A wave soldering machine pumps tin-lead solder up a nozzle. This part covers the nozzle and turns the flow into a turbulent wave that gets behind chip parts glued under the boards.

- Datum: middle of the nozzle's top edge, with x along the boards' travel and z up.
- The nozzle is upright, 80 mm outside along x and 214 mm across.
- Two end plates close the part solder-tight. Their inner faces are 108 mm either side of the middle, and they carry the clamps that hold it down.
- Boards climb at 5°. Their underside is at z 25.5 over the middle, and leads hang 4 mm below it.
- The wave must cover 97 mm to each side of the middle.
- Solder is at 250 °C, 300 °C at most, with up to 10 kPa inside. The bath's surface lies at z −25.
- One person lifts it off upward for cleaning. It must return to the same height.
- 120 a year.

The cap has to break one broad flow into jets, stay clear of the leads and find its own seat on the nozzle.

It is one folded strip of 2 mm 316L, which suits tin-lead solder and welds to the end plates. Laser and press brake need no tool of its own at 120 a year.

The flat top has 75 holes of 4 mm, in three rows at 8 mm pitch. They span 24 × 8 + 4 = 196 mm, so they cover 98 mm each side. The top stands at z 15, which leaves 5 mm under the leads at its upstream edge, where the board is lowest.

Pressure hardly loads it: 0.01 × 34² / 8 / (2² / 6) = 2.2 MPa across the flat, or about 4 MPa between holes, where half the metal is left.

The skirts are 82 mm apart inside, 1 mm clear of the nozzle on each side, and splay 2.5 mm at the bottom to lead it on. Above them, sloping shoulders land on the nozzle's edges and set the height.

The model, in build123d:

```python
"""Chip wave cap. Here z = 0 is the skirts' lower edge, 20 mm below the brief's datum: the nozzle's top edge is at z = 20."""

import math
from build123d import *

WAVE_W = 210
DUCT_W = 80
DUCT_T = 2
NOZZLE_TOP = 880
CHIP_HOLES = (4, 8, 3, 25)
HEAD_Z = 860
HEAD_PLAY = 1
HEAD_HALF, HEAD_IN = WAVE_W / 2 + DUCT_T + HEAD_PLAY, DUCT_W / 2 + HEAD_PLAY
HEAD_FLARE = (2.5, 9)
CHIP_TOP = 35
CHIP_HALF = 17
UP = (0, 0, 1)
RIGHT = (1, 0, 0)
REAR = (0, 1, 0)
CUT = Mode.SUBTRACT


def outline(*points):
    """A face through corners (a, b) or (a, b, radius)."""
    spots, ends, edges = [Vector(p[0], p[1]) for p in points], [], []
    for k, (p, spot) in enumerate(zip(points, spots)):
        back, on = (spots[k - 1] - spot).normalized(), (spots[(k + 1) % len(spots)] - spot).normalized()
        radius, half = p[2] if len(p) > 2 else 0, math.radians(back.get_angle(on)) / 2
        ends.append((spot + back * radius / math.tan(half), spot + on * radius / math.tan(half)))
        if radius:
            edges.append(Edge.make_three_point_arc(ends[k][0], spot + (back + on).normalized() * (radius / math.sin(half) - radius), ends[k][1]))
    edges += [Edge.make_line(a[1], b[0]) for a, b in zip(ends, ends[1:] + ends[:1]) if (a[1] - b[0]).length > 1e-6]
    return Face(Wire.combine(edges)[0])


def bent(t, *points, radius=None):
    """The section of folded sheet: points run along one face, the metal lies to their left, the inside radius is t unless it is given."""
    spots, inside = [Vector(p) for p in points], radius or t
    lefts = [(b - a).normalized().rotate(Axis.Z, 90) for a, b in zip(spots, spots[1:])]
    near, far = [], []
    for spot, before, after in zip(spots, lefts[:1] + lefts, lefts + lefts[-1:]):
        other, turn = spot + (before + after) * t / (1 + before.dot(after)), before.cross(after).Z
        radii = (0, 0) if abs(turn) < 1e-9 else (inside + t, inside) if turn > 0 else (inside, inside + t)
        near.append((spot.X, spot.Y, radii[0]))
        far.append((other.X, other.Y, radii[1]))
    return outline(*near, *far[::-1])


def prism(face, axis, start, end, mode=Mode.ADD):
    """Extrudes a face along an axis. The face is drawn in (y, z) for "x", (x, z) for "y" and (x, y) for "z"."""
    plane, way = {"x": (Plane.YZ, RIGHT), "y": (Plane.XZ, REAR), "z": (Plane.XY, UP)}[axis]
    extrude(face.moved(Location(Vector(way) * start) * plane.location), amount=end - start, dir=way, mode=mode)


def rounds(d, axis, start, end, centres=((0, 0),), mode=Mode.ADD):
    """Cylinders along an axis; centres are given as for prism."""
    low, way = min(start, end), {"x": RIGHT, "y": REAR, "z": UP}[axis]
    origins = [{"x": (low, a, b), "y": (a, low, b), "z": (a, b, low)}[axis] for a, b in centres]
    add([Solid.make_cylinder(d / 2, abs(end - start), Plane(origin, z_dir=way)) for origin in origins], mode=mode)


def bores(d, axis, start, end, centres=((0, 0),)):
    rounds(d, axis, start, end, centres, CUT)


def perforate(holes, z):
    d, pitch, columns, rows = holes
    bores(d, "z", z, z + DUCT_T, [((i - (columns - 1) / 2) * pitch, (j - (rows - 1) / 2) * pitch) for i in range(columns) for j in range(rows)])


def head_side(i, x, z):
    """The inner face of one side of a wave head: a flared skirt, then a shoulder that seats on the nozzle's edge and rises to x, z."""
    (out, high), seat = HEAD_FLARE, NOZZLE_TOP - HEAD_Z
    knee = seat - HEAD_PLAY * (z - seat) / (DUCT_W / 2 - x)
    return [(i * a, b) for a, b in ((HEAD_IN + out, 0), (HEAD_IN, high), (HEAD_IN, knee), (x, z))]


top = CHIP_TOP - DUCT_T
with BuildPart() as cap:
    prism(bent(DUCT_T, *head_side(-1, CHIP_HALF, top), *head_side(1, CHIP_HALF, top)[::-1]), "y", -HEAD_HALF, HEAD_HALF)
    perforate(CHIP_HOLES, top)

result = cap.part
```
